Two joints of a motor's encoder housing need a flat seal that keeps out water to IP67. The same seal serves both, so 24,000 are needed a year.

- Joint faces: a ring 101 mm across with four ears, 11 mm wide, on a 106 mm circle at 45°, and 2 mm blends at their roots
- A centring lip, 87.7 mm across, passes through the middle
- The narrowest sealing land runs from 94.2 to 100.8 mm across
- Pads 7 mm across, one round each M4 screw, hold the faces 1.2 mm apart
- Up to about 95 °C on the hotter face, with splashes of oil

With the gap fixed at 1.2 mm, thickness sets the squeeze. Sheet of 1.5 mm is pressed by 20%, and the fitter cannot overtighten it, since the pads meet first.

Nitrile rubber stands the oil and the temperature. The gasket is flat, so a steel-rule die cuts it from sheet with no mould.

Its outside follows the joint, ears included. The bore is 88.4 mm, which clears the lip by 0.35 mm all round and stays inside the land's inner edge. The screw holes are 7.4 mm, so that they go over the pads with 0.2 mm to spare and no rubber is caught beneath them. Between hole and ear edge 1.8 mm remains. The ears serve to place the gasket during assembly; the ring inside the screws, with at least 2.2 mm of land, does the sealing.

CAD program (build123d, mm):

```python
"""Cover gasket."""

import math
from build123d import *

SEAT_D = (88, 101)  # the encoder cover's seat
COVER_CIRCLE = 106
COVER_EAR_D = 11
COVER_GASKET_T = 1.5
COVER_STOP = (7, 1.2)  # a pad under each screw holds the gasket's squeeze at 20%


def polar(radius, angle):
    return radius * math.cos(math.radians(angle)), radius * math.sin(math.radians(angle))


COVER_HOLES = [polar(COVER_CIRCLE / 2, 45 + 90 * k) for k in range(4)]


def cover_outline(z, bore=0):
    """The joints between rear bracket, insulating ring and encoder cover: a ring with four ears."""
    with BuildSketch(Plane.XY.offset(z)) as outline:
        Circle(SEAT_D[1] / 2)
        with Locations(COVER_HOLES):
            Circle(COVER_EAR_D / 2)
        fillet([v for v in outline.vertices() if min(abs(v.X), abs(v.Y)) > 1 and math.hypot(v.X, v.Y) < SEAT_D[1] / 2 + 0.01], 2)
        if bore:
            Circle(bore / 2, mode=Mode.SUBTRACT)
    return outline.sketch


with BuildPart() as gasket:
    extrude(cover_outline(0, SEAT_D[0] + 0.4), COVER_GASKET_T)
    with Locations(COVER_HOLES):
        Hole(COVER_STOP[0] / 2 + 0.2)

result = gasket.part
```
